The navigation lidar of a driverless cleaning machine needs a stand on top of the control console. Take the console's flat pad as zero height and the lidar's axis as the centre, forward positive.

The lidar's base must be at 54. It is 96 mm across, weighs 0.83 kg and is held by one central M6 screw from below. Its lowest 25 mm have no window and may be shrouded. Its lead leaves downward, 28 ahead of the centre, through at least 16 mm of width.

The pad is 3 mm plastic sheet. Four 4.2 mm tapping screws, 13 long, come up through it at 88 each side, 30 behind and 52 ahead. Staff will wipe it down and lean on it. We need 200 a year for five years, in a clean white surface without paint.

A thousand pieces, with a cup, four screw bosses and a finished surface, justify a small injection mould. Vacuum forming could not give the bosses. ABS moulds well, is tough and can be white throughout.

The pedestal is a hollow frustum with a wall of 3 mm measured level, or 2.6 to 3 mm square to its slopes, 198 × 148 at the foot and 134 × 119 at the top, 74 high. The wide foot takes in all four screws. The lidar stands in a cup 20 deep and 98 across at its floor, which leaves 1 mm all round and hides the lidar's base. The cup's floor has a 6.6 mm hole for the screw and an 18 mm hole for the lead.

All openings point up or down, so a two-plate mould without slides is enough. The cup has 1.5 degrees of draft, and the bosses and their pilot holes taper too. The screws enter 10 mm deep.

CAD program (CadQuery, mm):

```python
"""Pedestal."""

import cadquery as cq

COVER_T = 3
LIDAR_D = 100
LIDAR_H = 72
LIDAR_TOP = 1194
LIDAR_Z = LIDAR_TOP - LIDAR_H
PEDESTAL_TOP = 1142
PEDESTAL_BASE, PEDESTAL_HEAD, PEDESTAL_R = (99, -62, 86), (67, -59, 60), 22  # half width, rear and front; corner radius
PAD_Z, LIDAR_LEAD = 1068, 28  # the pedestal's flat seat on the console, and the way of the lidar's lead
PEDESTAL_SCREWS = [(-88, -30), (88, -30), (-88, 52), (88, 52)]


def oblong(x, rear, front, radius):
    return (
        cq.Sketch()
        .push([(0, (rear + front) / 2)])
        .rect(2 * x, front - rear)
        .reset()
        .vertices()
        .fillet(radius)
    )


def pedestal_form(inset):
    """The pedestal's solid form, or that form moved in by so much; z = 0 is the lidar's seat."""
    base, head = (
        oblong(x - inset, rear + inset, front - inset, PEDESTAL_R - inset)
        for x, rear, front in (PEDESTAL_BASE, PEDESTAL_HEAD)
    )
    form = (
        cq.Workplane("XY", origin=(0, 0, PAD_Z - LIDAR_Z))
        .placeSketch(base, head.moved(cq.Location(cq.Vector(0, 0, PEDESTAL_TOP - PAD_Z))))
        .loft()
    )
    if inset:
        above = cq.Workplane("XY", origin=(0, 0, PEDESTAL_TOP - LIDAR_Z - inset)).box(
            300, 300, 20, centered=(True, True, False)
        )
        form = form.cut(above)
    return form.faces(">Z").edges().fillet(6 - inset)


def lidar_cup(out):
    """The drafted pocket in which the lidar stands, grown by so much."""
    return (
        cq.Workplane("XY", origin=(0, 0, -out))
        .circle(LIDAR_D / 2 - 1 + out)
        .extrude(30, taper=-1.5)
        .faces("<Z")
        .edges()
        .fillet(0.8 + out)
    )


def screw_cones(seat_radius, end_radius):
    """Cones that rise from the pedestal's seat at its screws."""
    cone = cq.Solid.makeCone(seat_radius, end_radius, 40)
    return (
        cq.Workplane("XY", origin=(0, 0, PAD_Z - LIDAR_Z))
        .pushPoints(PEDESTAL_SCREWS)
        .eachpoint(lambda at: cone.moved(at), True)
    )


hollow = pedestal_form(COVER_T).cut(lidar_cup(COVER_T)).cut(screw_cones(3.6, 4))
pilots = pedestal_form(COVER_T - 0.8).intersect(screw_cones(1.7, 1.3))

pedestal = (
    pedestal_form(0)
    .cut(hollow)
    .cut(lidar_cup(0))
    .cut(cq.Workplane("XY").circle(6.6 / 2).extrude(-COVER_T))
    .cut(cq.Workplane("XY").center(0, LIDAR_LEAD).circle(18 / 2).extrude(-COVER_T))
    .cut(pilots)
)

result = pedestal
```
